- Carrier with which a pilot slides the battery in and out of a racing quadcopter's nose end, by hand.
- Datum: top of the main bulkhead, on the fuselage axis, z forward.
- Battery: 46 x 50 x 125 mm, 0.6 kg, centred on the axis, base at z 10. It rests on 2 mm foam below and at its back, and is held by two 16 mm straps.
- Rails: grooves 2.1 mm wide about x 25.75, 63.6 mm apart at their floors, from z 24 to 111.
- Above z 112 the nose leaves a bore of 79.2 mm; its camera bracket begins at z 157. The fuselage rim is at z 130.
- Nuts and studs stand up to 5 mm high on the bulkhead.
- Load: 60 N down in a hard landing, on top of some 30 N from a foam pad under the camera bracket, which presses pack and tray onto the bulkhead while the nose is on.
- 200 a year, no press tools.

One sheet can be slider, end stop and handle, so I laser-cut 1.5 mm 5052-H32, which folds well, and bend it on the brake. No press tool is needed.

The upright is 63 mm wide to run in the rails. Above them it narrows, because its corners at 41 mm radius would strike the nose's 39.6 mm bore. It ends at z 154 in a handle with an 18 mm finger hole, 24 mm above the rim.

Two feet, each 8 mm wide, fold under the pack. Their ends fold down again into toes on the bulkhead, which lift the feet 1.5 mm clear of the studs. The upright stands there too, on a leg between them. Held at both ends over 36 mm, a foot with 45 N spread along it, its half of landing load and pad together, sees 68 MPa. As a plain cantilever it would see 270, well past yield at about 190.

Slots beside the pack take the straps, and three windows save weight.

The model, in CadQuery:

```python
"""Battery tray.

The origin is on the upright's battery side, level with the top of the feet: x 25, z 8 from the brief's datum.
NOSE_SEAM, NOSE_RIM, MAIN_Z, TRAY_Z, HANDLE_Z and RAIL_Z count from a zero 188 mm behind that datum.
"""

import cadquery as cq

NOSE_SEAM = 318
NOSE_SPIGOT_L = 18
NOSE_RIM = NOSE_SEAM - NOSE_SPIGOT_L
PLATE_T = 2
MAIN_Z = 186
BATTERY = (46, 50, 125)
PAD_W = 40
TRAY_Z = 196
TRAY_T = 1.5
TRAY_BEND = 1.5
TRAY_W = 63
FOOT_Y, FOOT_L, LEG_W, HANDLE, HANDLE_Z = (6, 14), 36, 9, (26, 18), 342
TOE_Z = MAIN_Z + PLATE_T - TRAY_Z
STRAP_W = 16
STRAP_Z = (32, 88)
RAIL_Z = (212, NOSE_RIM - 1)


def across(y):
    """The XZ plane moved to y; it extrudes toward -y."""
    return cq.Workplane("XZ", origin=(0, y, 0))


def tray_web(foot_end):
    """The tray's upright sheet, across y and up z from the top of its feet, with the tabs of its feet down to foot_end."""
    shoulder, top = RAIL_Z[1] - TRAY_Z, HANDLE_Z - TRAY_Z
    handle_w, finger_d = HANDLE
    right = [(LEG_W / 2, TOE_Z), (LEG_W / 2, TRAY_BEND + 2), (FOOT_Y[0], TRAY_BEND + 2), (FOOT_Y[0], foot_end), (FOOT_Y[1], foot_end), (FOOT_Y[1], 5),
             (TRAY_W / 2 - 8, 5), (TRAY_W / 2, 15), (TRAY_W / 2, shoulder - 2), (PAD_W / 2, shoulder + 10), (handle_w / 2, top - finger_d), (handle_w / 2, top)]
    windows = (
        cq.Workplane("YZ")
        .pushPoints([(0, z) for z in (STRAP_Z[0], sum(STRAP_Z) / 2, STRAP_Z[1])])
        .rect(28, 21)
        .extrude(TRAY_T)
        .edges("|X")
        .fillet(5)
    )
    return (
        cq.Workplane("YZ")
        .polyline(right + [(-y, z) for y, z in reversed(right)])
        .close()
        .pushPoints([(0, top - finger_d / 2 - 3.5)])
        .circle(finger_d / 2)
        .pushPoints([(side * (BATTERY[1] / 2 + 1), z) for side in (-1, 1) for z in STRAP_Z])
        .rect(2, STRAP_W + 1)
        .extrude(TRAY_T)
        .edges("|X and >Z")
        .fillet(8)
        .cut(windows)
    )


tray = tray_web(TRAY_BEND)

# Two bent feet are the battery's end stop; their toes stand on the main bulkhead
outer_bend = TRAY_BEND + TRAY_T
for y in (FOOT_Y[1], -FOOT_Y[0]):
    foot = (
        across(y)
        .moveTo(TRAY_T, TRAY_BEND + 1)
        .lineTo(0, TRAY_BEND + 1)
        .lineTo(0, TRAY_BEND)
        .tangentArcPoint((-TRAY_BEND, 0), relative=False)
        .lineTo(outer_bend - FOOT_L, 0)
        .tangentArcPoint((-FOOT_L, -outer_bend), relative=False)
        .lineTo(-FOOT_L, TOE_Z)
        .lineTo(TRAY_T - FOOT_L, TOE_Z)
        .lineTo(TRAY_T - FOOT_L, -outer_bend)
        .tangentArcPoint((outer_bend - FOOT_L, -TRAY_T), relative=False)
        .lineTo(-TRAY_BEND, -TRAY_T)
        .tangentArcPoint((TRAY_T, TRAY_BEND), relative=False)
        .close()
        .extrude(FOOT_Y[1] - FOOT_Y[0])
    )
    tray = tray.union(foot)

result = tray
```
